Each of the three coils in our transformer stands on an insulating support under oil. Please design it; 600 a year.

Use the core limb's axis as the datum. The banded limb reaches a radius of 128 mm, and the coil's innermost tube has a bore radius of 131. The outer winding rests on eight columns of spacers, 30 mm wide, at 22.5° and every 45° from there. They reach from radius 180 to 229, and one of them to 241. Between radius 134 and 188 the coil has upright oil channels, centred at every 15° from 0°. Cool oil has to get into them from outside.

Insulating sheets between the coils stand at 90° and 270°, their faces 238.5 mm from the axis. Below are two bars, 70 x 270 mm, centred 160 mm out at 0° and 180°. The coil is clamped with 26 kN. Oil reaches 100 °C.

It has to insulate, carry load and let oil through, all at 100 °C in oil. Laminated pressboard does this and can be routed, so ring and grooves come from one 30 mm board in one setting.

The bore is 262, in line with the coil's inner tube and 3 mm clear of the banded limb. The outside is 484, just past the spacer column that reaches 241. Two flats, 477 apart, hold the sheets upright.

In the upper face, 24 radial grooves, 20 wide and 8 deep, run from the outside to the bore, one under each oil channel. The two that end at the sheets are fed from the bore. The spacer columns fall midway between grooves. At radius 205 the land there is 54 - 20 = 34 mm, for a 30 mm spacer; at 180 the spacer's corners overhang the grooves by about 1.4 mm. 

On the two bars, 26 kN makes 26,000 / (2 × 70 × 270) = 0.7 MPa.

The model, in CadQuery:

```python
"""Lower end ring. A groove in its face to the coils opens each channel of the duct mats; its flats hold the phase barriers."""

import cadquery as cq

LIMB_PITCH = 480
PACKETS = ((240, 83), (220, 126), (200, 156), (175, 184), (140, 211), (100, 232))  # sheet width, stack depth
BAND_T = 1
CORE_DEPTH = PACKETS[-1][1]
SUPPORT_ROD_D = 14
TUBE_T = 3
STRIP_T = 4
DOVETAIL_H = 5
MAT_STRIPS = 24
CORE_TUBE_R = CORE_DEPTH / 2 + BAND_T + SUPPORT_ROD_D
LV_OUT = 172
MAIN_TUBE_R = LV_OUT + STRIP_T
HV_R = MAIN_TUBE_R + TUBE_T + DOVETAIL_H
END_RING_D = 484
END_RING_T = 30
OIL_GROOVE_W = 20
OIL_GROOVE_H = 8
BARRIER_T = 3

flats = cq.Workplane("XY").box(
    END_RING_D + 2, LIMB_PITCH - BARRIER_T, END_RING_T, centered=(True, True, False)
)

result = (
    cq.Workplane("XY")
    .circle(END_RING_D / 2)
    .circle(CORE_TUBE_R)
    .extrude(END_RING_T)
    .intersect(flats)
    .faces(">Z")
    .workplane(origin=(0, 0, 0))
    .polarArray(HV_R, 0, 360, MAT_STRIPS)
    .rect(CORE_TUBE_R, OIL_GROOVE_W)
    .cutBlind(-OIL_GROOVE_H)
)
```
